A wooden rotor blade for a model helicopter has to be thickened at its root to fill a 13 mm fork, in which it folds on an M4 bolt. The blade's section is symmetric, 48 mm in chord and 7.5 mm thick, and the bolt's axis lies 14 mm behind the nose and 20 mm from the blade's inner end. The wood has a 7 mm hole there. One part goes on each face of the blade, so four are needed per model and 40,000 a year. Together they pass the blade's pull of 790 N from the bolt into the wood.

Glue does most of the work here, so I want a plastic that bonds well: ABS, moulded, with a core that follows the blade's curve.

The plate covers 40 x 30 mm. Two of them give about 2,200 mm² of glue, and 790 N loads it with only 0.36 MPa. The flat outer face lies 6.5 mm from the chord plane, so a pair fills the 13 mm fork. At the blade's thickest point 2.7 mm of plastic remains.

A 6.95 mm spigot reaches almost to the chord plane and lines the hole in the wood. The bolt therefore bears on plastic along nearly the whole 13 mm, at about 15 MPa, and not on the edges of the wood. The section is symmetric, so one mould serves both faces.

The model, in CadQuery:

```python
"""Root plate. Glued to the blade's root; its spigot lines the bolt hole."""

import math
import cadquery as cq

DRAFT = 1
FORK_GAP = 13
CHORD = 48
BLADE_T = 7.5
BLADE_NOSE = 14
BLADE_ROOT = 20
BLADE_BOLT_D = 4
BLADE_HOLE = 7


def aerofoil_points(chord, thickness, nose, count=14):
    """The upper half of a symmetric NACA section with a 0.8 mm trailing edge; it leads toward the negative side."""
    run = [1 - math.cos(k * math.pi / 2 / count) for k in range(count + 1)]
    height = lambda t: 5 * thickness * (0.2969 * t ** 0.5 - 0.126 * t - 0.3516 * t ** 2 + 0.2843 * t ** 3 - 0.1036 * t ** 4) + 0.4 * t ** 2
    return [(t * chord - nose, height(t)) for t in run]


def aerofoil(chord, thickness, nose, plane):
    upper = aerofoil_points(chord, thickness, nose)
    lower = [(u, -v) for u, v in upper]
    return cq.Workplane(plane).spline(upper[::-1] + lower[1:]).close()


def boss(at, way, d, length, angle=DRAFT):
    """A round boss with draft, d across at its root."""
    tip = d / 2 - length * math.tan(math.radians(angle))
    return cq.Solid.makeCone(d / 2, tip, length, cq.Vector(*at), cq.Vector(*way))


outline = (
    cq.Sketch()
    .push([(0, 5)])
    .rect(2 * BLADE_ROOT, 30)
    .reset()
    .vertices("<Y")
    .fillet(3)
    .reset()
    .vertices(">Y")
    .fillet(8)
    .reset()
)

plate = (
    cq.Workplane("XY")
    .placeSketch(outline)
    .extrude(FORK_GAP / 2, taper=0.6)
    .cut(aerofoil(CHORD, BLADE_T + 0.04, BLADE_NOSE, "YZ").extrude(30, both=True))
    .union(cq.Workplane(obj=boss((0, 0, FORK_GAP / 2 - 1), (0, 0, -1), BLADE_HOLE - 0.05, FORK_GAP / 2 - 1.1)))
    .cut(cq.Workplane(obj=boss((0, 0, 0), (0, 0, 1), BLADE_BOLT_D + 0.1, FORK_GAP, -0.6)))
)

result = plate
```
